Short aerials plug into a toy robot's panels by way of a small socket piece. Design that socket.

- Panel side: a 4.9 mm hole. Some are blind, 6.0 mm deep; others go through 7.8 mm and have a counterbore 6.2 mm wide and 0.8 mm deep.
- Aerial side: a round stem, 3.08 mm in diameter and 6 mm long, with two nibs 3.22 mm across that sit 1.6 mm below the socket's upper face.
- The aerial stands 8.2 mm above the socket and may be knocked sideways with 10 N.
- Pulling out the aerial should not loosen the socket.
- The visible part should be 2 to 4 mm high and no more than 8 mm wide.
- A child fits and removes both. 200,000 a year are needed, four to a robot.

Blind holes rule out a lip that opens at the far side, so the peg grips by friction alone. It is 5.8 mm long and 4.85 mm in diameter, free in the hole. Four ribs at 4.98 mm press on the wall, and a 1 mm slot makes the two halves springy. A 6 mm peg would have no room at the bottom of the blind hole, and one moulded a few hundredths too long would hold the head off the panel; this one leaves 0.2 mm.

The head is 7 mm across and 3 mm high. Being wider than the 6.2 mm counterbore, it rests on the panel face in either kind of hole, and this rim props it when the aerial is knocked. A shallow groove round the head gives fingernails a hold.

The 3.18 mm bore runs right through. The aerial's nibs end up inside the solid head, above the slot, so they do not spread the peg. But the solid head yields less than the springy halves. In a 3.14 mm bore the nibs would be 0.08 mm tight, as the ribs are in the panel, and the socket might come out with the aerial. At 3.18 mm they are only 0.04 mm tight. Two nibs are then squeezed by 0.02 mm each and four ribs by 0.04 mm each, 0.04 against 0.16 mm in all. With like friction, the aerial lets go first unless the head is over four times as stiff under a nib as the halves are under a rib. The first mouldings must show that it does; if it does not, the ribs' grooves in the mould can be cut deeper.

Acetal keeps its spring in the split peg. The piece is injection moulded lying down, with two slides for the bore.

The part in build123d (millimetres):

```python
"""Collar pin."""

from functools import cache
from build123d import *

GRID = 8
PIN_D = 4.85
PIN_SLOT = 1.0
GRIP_D, GRIP_Y, GRIP_RAMP = 4.98, (1.55, 1.95), 0.4  # four friction ribs on the springy walls, 0.04 tight each
BORE = 3.18  # the aerial's two nibs are 0.02 tight each, half as much as the ribs in the panel, so that the aerial lets go first
PEG_L = 5.8  # leaves 0.2 at the bottom of a blind hole
LEAD_IN = 0.3
ON_BASE = (Align.CENTER, Align.CENTER, Align.MIN)
CUT = Mode.SUBTRACT


@cache
def turned(*profile):
    """A body of revolution about z from (radius, z) points."""
    with BuildPart() as body:
        with BuildSketch(Plane.XZ):
            Polygon(*profile, align=None)
        revolve(axis=Axis.Z)
    return body.part


@cache
def friction_ribs(z0, z1, d=GRIP_D, band=GRIP_Y):
    """Ribs along z, in a band to each side of y = 0, with a ramp at each end; their crests lie on the diameter d."""
    r = d / 2
    with BuildPart() as body:
        with Locations((0, 0, z0 - GRIP_RAMP)), GridLocations(0, sum(band), 1, 2):
            Box(GRID, band[1] - band[0], z1 - z0 + 2 * GRIP_RAMP, align=ON_BASE)
        add(turned((0, z0 - GRIP_RAMP), (r - 0.1, z0 - GRIP_RAMP), (r, z0), (r, z1), (r - 0.1, z1 + GRIP_RAMP), (0, z1 + GRIP_RAMP)), mode=Mode.INTERSECT)
    return body.part


@cache
def slot(z0, z1):
    """A round-ended slot through a pin, along x."""
    with BuildPart() as body:
        with BuildSketch(Plane.YZ):
            with Locations((0, (z0 + z1) / 2)):
                SlotOverall(z1 - z0, PIN_SLOT, rotation=90)
        extrude(amount=GRID / 2, both=True)
    return body.part


@cache
def peg():
    """A split, ribbed peg for a blind pin hole, from z = 0 downward."""
    r = PIN_D / 2
    with BuildPart() as body:
        add(turned((0, 0), (r, 0), (r, LEAD_IN - PEG_L), (r - LEAD_IN, -PEG_L), (0, -PEG_L)))
        add(friction_ribs(1 - PEG_L, -2.6))
        add(slot(-PEG_L - 1, -0.8), mode=CUT)
    return body.part


with BuildPart() as body:
    add(peg())
    add(turned((0, 0), (3.5, 0), (3.5, 1), (3, 1.5), (3.5, 2), (3.5, 3), (0, 3)))
    Cylinder(BORE / 2, 2 * GRID, mode=CUT)

result = body.part
```
